Four equal posts carry the cabinet of a delivery robot above its base and keep a gap open, through which a laser scanner looks out.

- The posts stand at the corners of a rectangle 200 mm wide and 180 mm long, between two level plates whose facing sides are 45 mm apart.
- Each plate is 6 mm thick and has a 6.6 mm hole on the post's axis.
- On its way each post passes two covers through holes of 26.5 mm.
- Cabinet and payload weigh at most 500 N. A 75 N push, 0.8 m above the gap, comes on top from any side.
- The posts are in view and get wiped with disinfectant. They should hide little of the scanner's view.
- Yearly need: 12,000.

I start from the load. The push gives 75 × 0.8 = 60 N·m, or 60 / 0.18 / 2 = 167 N on each post of a pair, and the weight adds 125 N. On a 25 mm bar that is under 1 MPa, so strength doesn't set the diameter. I take 25 mm because it gives a broad seat against tilting and still passes the covers' holes with 1.5 mm to spare.

The bar is aluminium 6061, turned: faced to 45 mm and tapped M6 at both ends. Each thread is 16 mm deep in a hole drilled to 19 mm, and about 4 mm of solid metal remains between the drill points. An M6 × 16 screw through a 6 mm plate engages by 10 mm.

Both rims have a 0.5 mm chamfer, so the faces seat flat. Anodising protects the visible surface.

The part in build123d (millimetres):

```python
"""Neck post."""

from build123d import *

UP = (Align.CENTER, Align.CENTER, Align.MIN)
DOWN = (Align.CENTER, Align.CENTER, Align.MAX)
WALL = 3  # of all covers
LEAD = 0.5  # lead-in chamfer
CAP_TOP = 182
UPPER_TOP = CAP_TOP - WALL
END_THREAD = 16
NECK_D = 25
CABINET_FOOT = 224
NECK_L = CABINET_FOOT - UPPER_TOP


def blind_hole(diameter, depth):
    """A drilled hole down from z = 0, with its point."""
    with BuildPart() as hole:
        Cylinder(diameter / 2, depth, align=DOWN)
        with Locations((0, 0, -depth)):
            Cone(0, diameter / 2, 0.3 * diameter, align=DOWN)
    return hole.part


def end_thread(diameter=6, pitch=1, depth=END_THREAD):
    """A blind thread down from z = 0, drilled three pitches deeper."""
    with BuildPart() as hole:
        add(blind_hole(diameter - pitch, depth + 3 * pitch))
        Cylinder(diameter / 2, depth, align=DOWN)
    return hole.part


def both_ends(length):
    return Locations(Rot(180, 0, 0), Pos(0, 0, length))


with BuildPart() as post:
    Cylinder(NECK_D / 2, NECK_L, align=UP)
    chamfer(post.edges().filter_by(GeomType.CIRCLE), LEAD)
    hole = end_thread()
    with both_ends(NECK_L):
        add(hole, mode=Mode.SUBTRACT)

result = post.part
```
